Cables pass through the middle of a robot joint, inside a motor shaft that spins up to 3,030 rpm. Something has to shield them and carry the output's rotation to an encoder at the far end. Heights are from the floor of its seat in the output flange.

- Output flange: 17 mm bore, 8 mm deep, with a 14 mm hole through the floor. The joint must not slip.
- Motor shaft: 20 mm bore all round it.
- Grease seal: turns with the motor shaft, lip for 17 mm, at 45 to 48 mm.
- Steady bearing: 17 mm bore, at 103 to 108 mm.
- Encoder ring: 17 mm bore, at 108 to 115.4 mm, with an M2 set screw; it must come off for service.
- Cable plugs need a 13 mm opening, free of sharp edges.
- 180 a year.

Seal, bearing and encoder all want 17 mm, and the plugs want 13 mm clear. A tube with a 14 mm bore and a 1.5 mm wall does both, and keeps 1.5 mm from the spinning shaft.

I turn it from 420 stainless, harden it to 50 HRC and then grind the outside, since a seal lip runs on it. Stainless needs no coating that the lip could wear through, but 304 is too soft here: about 200 HB, where a lip at 2.7 m/s wants 45 HRC, some 420 HB. The lip would groove it and let grease past, and the set screw would raise a burr that the encoder ring's 0.01 mm of play can't pass. Grinding comes last, because hardening can warp a thin tube by more than that play.

The first 8 mm measure 17.03 mm, a press fit that holds it in the flange without screws. The rest is 16.99 mm, so bearing and encoder ring slide on by hand and off again. The length is 115.4 mm, flush with the top of the encoder's hub, which gives the set screw a full seat.

Both ends are chamfered outside for fitting. The upper end is also chamfered inside, where the cable bends over it.

CAD program (CadQuery, mm):

```python
"""Large cable tube, of stainless steel 420, hardened to 50 HRC and then ground outside. z runs up from the output to the encoder; the floor of the tube's seat, where the brief's heights start, is at z = -68."""

import cadquery as cq

REGISTER = 0.01  # above its press fit, the tube is this much under the 17 mm bores that slide over it
TUBE_SEAT = 8
TUBE_PRESS = 0.03
ENCODER_T = 3
ENCODER_HUB_H = 3.4
POST_H = 12
BRIDGE_T = 5
BRIDGE_UP = POST_H + BRIDGE_T
TUBE_UP = BRIDGE_UP + 1 + ENCODER_T + ENCODER_HUB_H


class LARGE:
    """Axes 1 to 3."""
    # the inside of the joint
    output_z = -60
    tube_bearing = (17, 26, 5)
    can_top = 23
    tube_bore = 14


j = LARGE

pressed, running, low, top = j.tube_bearing[0] + TUBE_PRESS, j.tube_bearing[0] - REGISTER, j.output_z - TUBE_SEAT, j.can_top + TUBE_UP

result = (
    cq.Workplane("XY", origin=(0, 0, low))
    .circle(pressed / 2)
    .extrude(TUBE_SEAT)
    .faces("<Z")
    .chamfer(0.3)
    .faces(">Z")
    .workplane()
    .circle(running / 2)
    .extrude(top - j.output_z)
    .faces(">Z")
    .chamfer(0.4)
    .faces(">Z")
    .workplane()
    .hole(j.tube_bore)
    .faces(">Z")
    .edges(cq.selectors.RadiusNthSelector(0))
    .chamfer(0.3)
)
```
